Shaft for a 6000 rpm servo motor, 5,000 a year. Datum: mounting face z = 0, z to the rear.

- Output: 14 k6, z = −28 to 0, plain, with an M4 centre hole.
- Seal: for 16 mm, z = 4 to 11.
- Front bearing: 17 x 12, from z = 13.7, inner ring 24.4 mm outside; fitted from the front.
- Rotor core: bore 16.06, z = 51.5 to 131.5, with a 4 mm plate at each end, the rear one pressed on (bore 15.94). It slides on from the rear. Two keys 3 x 36, middles at z = 71.5 and 111.5.
- Brake hub: bore 12, z = 156 to 184, key 4 x 16 at z = 168.
- Rear bearing: 12 x 10, z = 184 to 194, then a circlip.
- Encoder: bore 8, seats on the shaft's end at z = 211, M4 screw.

Loads: 390 N across at z = −14, 78 N along, 4.2 N m peak.

The diameters rise from both ends to one shoulder, so every part slides on from its own side. That shoulder is 22 mm, below the bearing ring's 24.4 mm, and stops both the front bearing and the core's front plate.

I turn it from 42CrMo4, harden the seal's track and grind the fits. The track is 16 mm, and the 17 mm bearing passes it without touching. Both bearing journals are k5. Behind the 16 mm core seat the neck drops to 15 mm, so the rear plate slides freely almost to its place. The step down to 12 mm at z = 156 stops the brake hub.

Strength is no worry. The rear bearing carries 78 N, so at the first core key the bending is 78 × 135 = 10.5 N m. Counting that section as only 14.2 mm round gives 37 MPa.

All three keyways lie on one side. The circlip's groove is 11.5 x 1.1 mm, and both ends have an M4 thread with a 60° centre for grinding.

CAD program (CadQuery, mm):

```python
"""Shaft."""

import math
import cadquery as cq

LEAD_IN = 0.5
STACK_Z = 50
OUTPUT_D, OUTPUT_L, OUTPUT_CHAMFER = 14, 28, 0.8  # IEC 60072 diameter, for a clamping coupling
OUTPUT_FIT = 0.006
CENTRE_TAP, CENTRE_THREAD, CENTRE_MOUTH = 4, 10, 6.7  # centre hole DIN 332-D M4
FRONT_BEARING = (17, 40, 12, 24.4, 0.6)  # 6203: bore, outside, width, inner ring, corner
REAR_BEARING = (12, 32, 10, 18.4, 0.6)  # 6201: 22,000 hours at 6000 rpm under both shaft loads and the preload
BEARING_FIT = 0.005
TRACK_D = 16
SEAL_W = 7
SEAL_Z = 4
SHIM_T = 0.5
SHIM_Z = SEAL_Z + SEAL_W + 0.3
WAVE_H = 1.9
WAVE_Z = SHIM_Z + SHIM_T
FRONT_BEARING_Z = WAVE_Z + WAVE_H
SHOULDER_D, SHOULDER_Z = 22, FRONT_BEARING_Z + FRONT_BEARING[2]
CORE_SEAT_D, NECK_D = 16, 15
CORE_Z = STACK_Z + 1.5  # the front plate reaches into the stator's bore
PLATE_T = 4
PACKETS = 4
PACKET_L = 20
CORE_L = PACKETS * PACKET_L
CORE_KEY, BRAKE_KEY = (3, 36, 1.8), (4, 16, 2.5)  # DIN 6885 A: width, length, depth in the shaft
CORE_KEY_ZS, BRAKE_KEY_Z = (CORE_Z + PACKET_L, CORE_Z + 3 * PACKET_L), 168
CLIP_GROOVE = 11.5
CLIP_SLOT = 1.1
STUB_D, STUB_Z, STUB_END = 8, 199, 211  # the encoder's spigot
HUB_Z = 156
REAR_BEARING_Z = 184
REAR_BEARING_END = REAR_BEARING_Z + REAR_BEARING[2]
PITCH = {2: 0.4, 2.5: 0.45, 3: 0.5, 4: 0.7}


def tan(angle):
    return math.tan(math.radians(angle))


def ring(corners):
    """A body of revolution about z through corners (r, z)."""
    return cq.Workplane("XZ").polyline(corners).close().revolve(360, (0, 0, 0), (0, 1, 0))


def tapped(d, depth, mouth):
    """Room of a blind thread from z = 0 downward, of its core hole two pitches further, and of its 60 degree mouth."""
    core, end = (d - PITCH[d]) / 2, depth + 2 * PITCH[d]
    return ring([(0, 0), (mouth / 2, 0), (d / 2, -(mouth - d) / 2 / tan(30)), (d / 2, -depth),
                 (core, -depth), (core, -end), (0, -end - core * tan(20))])


CORE_SEAT_Z, CORE_SEAT_END = CORE_Z - PLATE_T, CORE_Z + CORE_L + PLATE_T + 1
TRACK_END = SEAL_Z + SEAL_W + 1
KEYWAYS = [*[(CORE_KEY, z, CORE_SEAT_D) for z in CORE_KEY_ZS], (BRAKE_KEY, BRAKE_KEY_Z, REAR_BEARING[0])]  # key, its middle, the shaft's diameter there


def shaft_front():
    """Corners from the output end to the shoulder."""
    end, track, seat, shoulder = (OUTPUT_D + OUTPUT_FIT) / 2, TRACK_D / 2, (FRONT_BEARING[0] + BEARING_FIT) / 2, SHOULDER_D / 2
    return [(end - OUTPUT_CHAMFER, -OUTPUT_L), (end, OUTPUT_CHAMFER - OUTPUT_L), (end, 0), (track - 0.4, 0), (track, 1), (track, TRACK_END), (seat, TRACK_END + 1),
            (seat, SHOULDER_Z), (shoulder - 0.3, SHOULDER_Z), (shoulder, SHOULDER_Z + 0.3)]


def shaft_rear():
    """Corners from the encoder's spigot to the shoulder."""
    stub, seat, neck, core, shoulder = (STUB_D - 0.02) / 2, (REAR_BEARING[0] + BEARING_FIT) / 2, NECK_D / 2, CORE_SEAT_D / 2, SHOULDER_D / 2
    return [(stub - 0.3, STUB_END), (stub, STUB_END - 0.3), (stub, STUB_Z), (seat - LEAD_IN, STUB_Z), (seat, STUB_Z - LEAD_IN), (seat, HUB_Z),
            (neck - 0.3, HUB_Z), (neck, HUB_Z - 0.3), (neck, CORE_SEAT_END), (core, CORE_SEAT_END - 1),
            (core, CORE_SEAT_Z), (shoulder - 0.3, CORE_SEAT_Z), (shoulder, CORE_SEAT_Z - 0.3)]


shaft = ring([(0, -OUTPUT_L), *shaft_front(), *reversed(shaft_rear()), (0, STUB_END)])

# inner corners at the output end's root and at the front bearing's shoulder
for d, z, radius in ((OUTPUT_D, 0, 0.4), (FRONT_BEARING[0], SHOULDER_Z, 0.5)):
    reach = d / 2 + 0.2
    corner = cq.selectors.BoxSelector((-reach, -reach, z - 0.1), (reach, reach, z + 0.1), boundingbox=True)
    shaft = shaft.edges(corner).fillet(radius)

clip_groove = (
    cq.Workplane("XY", origin=(0, 0, REAR_BEARING_END))
    .circle(REAR_BEARING[0])
    .circle(CLIP_GROOVE / 2)
    .extrude(CLIP_SLOT)
)
shaft = shaft.cut(clip_groove)

for z, flip, mouth in ((-OUTPUT_L, 180, CENTRE_MOUTH), (STUB_END, 0, CENTRE_TAP + 1)):
    centre_hole = tapped(CENTRE_TAP, CENTRE_THREAD, mouth)
    shaft = shaft.cut(centre_hole.rotate((0, 0, 0), (1, 0, 0), flip).translate((0, 0, z)))

for (width, length, depth), z, seat in KEYWAYS:
    keyway = (
        cq.Workplane("YZ", origin=(seat / 2 - depth, 0, z))
        .slot2D(length, width, 90)
        .extrude(SHOULDER_D / 2)
    )
    shaft = shaft.cut(keyway)

result = shaft
```
